While the cable door is open, nobody may un-earth the cable. A pawl has to stand between a fixed stud and a step in the earthing switch's disc.

From the stud's axis, x to the right, z up: the stud is 11.9 across. With the door open the step faces the stud squarely, 39 away, 15° below horizontal. The disc is 6.35 thick, in the pawl's plane; someone heaving on the handle presses it on the pawl with 3.9 kN.

A door feeler moves the pawl by an 8 mm pin, which travels straight from (8, -20), door shut, to (24, -20), door open. Shut, the pawl must have swung down by 28°, clear of the disc. The feeler is thin sheet and must get none of the 3.9 kN. Indoors, 500 a year.

The pawl works as a strut: disc, pawl and stud lie in one line, so the load goes straight through and has no lever on the feeler. It is as thick as the disc, 6.35, with a 12 bore for the stud, where 3.9 kN makes 51 MPa. The flat end stands 38 from the bore, 1 short of the step, so it drops in freely.

The feeler's pin moves in a straight line while the pawl turns, so its distance from the stud changes from 21.5 to 31.2. It therefore runs in a slot 8.5 wide, with 0.75 to spare at each end. The slot lies below the line of thrust and leaves about 13 of metal in that line, at some 50 MPa.

S355 is ample, and the flat outline is laser-cut with its slot. The bore has only 0.1 of play on the stud, closer than the laser holds, so it is cut small and reamed to 12. The lower corner of the end is rounded to 9; the upper one is left almost square, to keep the bearing face.

The model, in FreeCAD:

```python
"""Door pawl. A strut between disc and stud: 250 N m on the handle press it end on with 3.9 kN, and none of that reaches the feeler, whose pin runs in its slot.
Drawn from the stud's axis with the line of thrust along x; with the door open it stands turned by DOOR_PAWL_ANGLE from the horizontal.
FEELER_PIN (door shut) and DOOR_PAWL (the stud) are places in the whole breaker, x to the right and y up; only their difference counts here."""

import FreeCAD as App
import Part
from FreeCAD import Vector
from math import cos, degrees, radians, sin, tan, atan2


def polar(origin, radius, angle):
    return origin + Vector(radius * cos(radians(angle)), radius * sin(radians(angle)), 0)


def bearing(start, end):
    return degrees(atan2(end.y - start.y, end.x - start.x))


ZERO = Vector(0, 0, 0)
T6 = 6.35
SLOT_PLAY = 0.5
AXLE_D = 12
DISC_T = T6
FEELER_TRAVEL = 16
FEELER_PIN_D = 8
FEELER_PIN = Vector(-58, 341, 0)
DOOR_PAWL = Vector(-66, 361, 0)
DOOR_PAWL_LONG = 38
DOOR_PAWL_ANGLE = -15
PAWL_DRIVE = [FEELER_PIN + Vector(travel, 0, 0) - DOOR_PAWL for travel in (0, FEELER_TRAVEL)]


def outline(corners, datum=ZERO):
    """A polygon through (u, v) or (u, v, corner radius), measured from the datum."""
    points = [Vector(c[0], c[1], 0) - datum for c in corners]
    bends = []
    for i, (p, c) in enumerate(zip(points, corners)):
        if len(c) < 3:
            bends.append((p, None, p))
            continue
        radius = c[2]
        back = (points[i - 1] - p).normalize()
        ahead = (points[(i + 1) % len(points)] - p).normalize()
        half = back.getAngle(ahead) / 2
        reach = radius / tan(half)
        middle = p + (back + ahead).normalize() * (radius / sin(half) - radius)
        bends.append((p + back * reach, middle, p + ahead * reach))
    edges = []
    for i, (start, middle, end) in enumerate(bends):
        edges.append(Part.LineSegment(bends[i - 1][2], start).toShape())
        if middle is not None:
            edges.append(Part.Arc(start, middle, end).toShape())
    return Part.Face(Part.Wire(edges))


def slot(separation, width, centre, rotation):
    a, r = separation / 2, width / 2
    edges = [
        Part.LineSegment(Vector(-a, -r, 0), Vector(a, -r, 0)).toShape(),
        Part.Arc(Vector(a, -r, 0), Vector(a + r, 0, 0), Vector(a, r, 0)).toShape(),
        Part.LineSegment(Vector(a, r, 0), Vector(-a, r, 0)).toShape(),
        Part.Arc(Vector(-a, r, 0), Vector(-a - r, 0, 0), Vector(-a, -r, 0)).toShape(),
    ]
    face = Part.Face(Part.Wire(edges))
    face.Placement = App.Placement(centre, App.Rotation(Vector(0, 0, 1), rotation))
    return face.extrude(Vector(0, 0, DISC_T))


def holes(diameter, places, datum=ZERO):
    """Through holes along z."""
    return [Part.makeCylinder(diameter / 2, DISC_T, p - datum) for p in places]


def door_pawl_outline():
    return outline([(-11, 12, 10), (-11, -7.5, 10), (DOOR_PAWL_LONG, -25.5, 9), (DOOR_PAWL_LONG, 6, 1)])


lean = bearing(ZERO, PAWL_DRIVE[1]) - DOOR_PAWL_ANGLE
near, far = (place.Length for place in PAWL_DRIVE)
pawl = door_pawl_outline().extrude(Vector(0, 0, DISC_T))
pawl = pawl.cut(slot(far - near + 1, FEELER_PIN_D + SLOT_PLAY, polar(ZERO, (near + far) / 2, lean), lean))
pawl = pawl.cut(holes(AXLE_D, [ZERO]))

result = pawl
Part.show(result)
```
